This cover closes the radio tray on a carrier's mast and houses the driving camera. Datum: the line through the middle of the mast's pivot, parallel to the mast's untapered face, with x across and y forward. The mast tapers, so at the tray its middle lies at y = -17.

- The tray's rim runs from x = -72 to 50 and y = -52 to 18. Four 2.9 mm tapping screws hold the cover, at x = -66 and 44, y = -46 and 12. A gasket lies between.
- The tray leans back by 9 degrees; the camera must look 13 degrees below the horizon.
- The camera is 19 x 19 x 11 mm with an M12 lens in front. Its sealing lock ring, 16 mm across, clamps the wall between itself and the camera. The tray below is full, so the camera needs its own room.
- Rain, hosing, sun and the odd branch.
- 200 a year, with no more than 5,000 euros for tooling.

At 200 a year a mould with a slide for the leaning face isn't worth its price, so the cover is sintered from PA12 powder and dyed. Printing also makes lid and camera hood one piece, with no joint to seal.

The plate is 3 mm thick and follows the rim. The hood stands 25 mm above it, 38 mm wide, with 3 mm walls and an open underside, through which the camera goes in. That leaves 6.5 mm on each side of the camera.

The hood's face leans forward by 22 degrees: 9 to undo the tray's lean and 13 to look down. The lens's lock ring then sits square on a flat wall. Rain that falls straight misses the glass, because it looks down, but the hood doesn't shelter it: the glass ends 6 mm out from the wall, and the hood's top edge reaches only 4 mm forward of the lens's hole. Driven rain wets the glass, and a driver who can't see must stop until it is wiped. The hole in the face is 12.3 mm, for the lens's M12 thread. The screw holes are 3.3 mm, and the hood's top edges are chamfered by 2 mm against branches.

The model, in build123d:

```python
"""Head cover. The tray's cover, with the camera's hood on it."""

from math import cos, radians, sin, tan
from build123d import *

HANGING = (Align.CENTER, Align.CENTER, Align.MAX)
MAST_LEAN = 9
HEAD_X = (-72, 50)
HEAD_Y = (-52, 18)
HEAD_WALL = 3
HEAD_BLOCK = ((-8, 30), -32, 25)
HEAD_SCREWS = [(x, y) for x in (HEAD_X[0] + 6, HEAD_X[1] - 6) for y in (HEAD_Y[0] + 6, HEAD_Y[1] - 6)]
CAMERA_AT = (11, 23, 10.5)
CAMERA_TILT = MAST_LEAN + 13


def sind(angle):
    return sin(radians(angle))


def cosd(angle):
    return cos(radians(angle))


def tand(angle):
    return tan(radians(angle))


def outline(corners, plane=Plane.XY):
    """A polygon; a third number rounds that corner."""
    with BuildSketch(plane) as sketch:
        Polygon(*[c[:2] for c in corners], align=None)
        for corner in corners:
            if len(corner) > 2:
                fillet(sketch.vertices().sort_by_distance((*corner[:2], 0))[0], corner[2])
    return sketch.sketch


def rounded(corners, r):
    return [(*c[:2], r) for c in corners]


def span(x, y, r=None):
    """The corners of a rectangle between two x and two y."""
    corners = [(x[0], y[0]), (x[1], y[0]), (x[1], y[1]), (x[0], y[1])]
    return rounded(corners, r) if r else corners


def holes(points, d, depth=None, plane=Plane.XY):
    """Holes in the piece that is being built: right through, or so deep under the plane."""
    with Locations(plane), Locations(*points):
        if depth:
            Cylinder(d / 2, depth, align=HANGING, mode=Mode.SUBTRACT)
        else:
            Cylinder(d / 2, 400, mode=Mode.SUBTRACT)


def along(origin, z, x=None):
    """The place of a long or round piece, by its Z."""
    return Location(Plane(origin, x_dir=x, z_dir=z))


LENS = along(CAMERA_AT, (0, cosd(CAMERA_TILT), -sind(CAMERA_TILT)), (1, 0, 0))


def hood_section(wall, x):
    """The camera's hood, so far inside its skin. Its face leans forward, to point the camera at the track"""
    rear, top = HEAD_BLOCK[1] + wall, HEAD_WALL + HEAD_BLOCK[2] - wall
    face = lambda z: CAMERA_AT[1] + (z - CAMERA_AT[2]) * tand(CAMERA_TILT) - wall / cosd(CAMERA_TILT)
    return outline([(rear, 0), (face(0), 0), (face(top), top), (rear, top)], Plane.YZ.offset(x + wall))


left, right = HEAD_BLOCK[0]
with BuildPart() as cover:
    extrude(outline(span(HEAD_X, HEAD_Y, 3)), HEAD_WALL)
    extrude(hood_section(0, left), right - left)
    chamfer(cover.faces().sort_by(Axis.Z)[-1].edges(), 2)
    extrude(hood_section(HEAD_WALL, left), right - left - 2 * HEAD_WALL, mode=Mode.SUBTRACT)
    holes(HEAD_SCREWS, 3.3)
    holes([(0, 0)], 12.3, HEAD_WALL, Plane(LENS))

result = cover.part
```
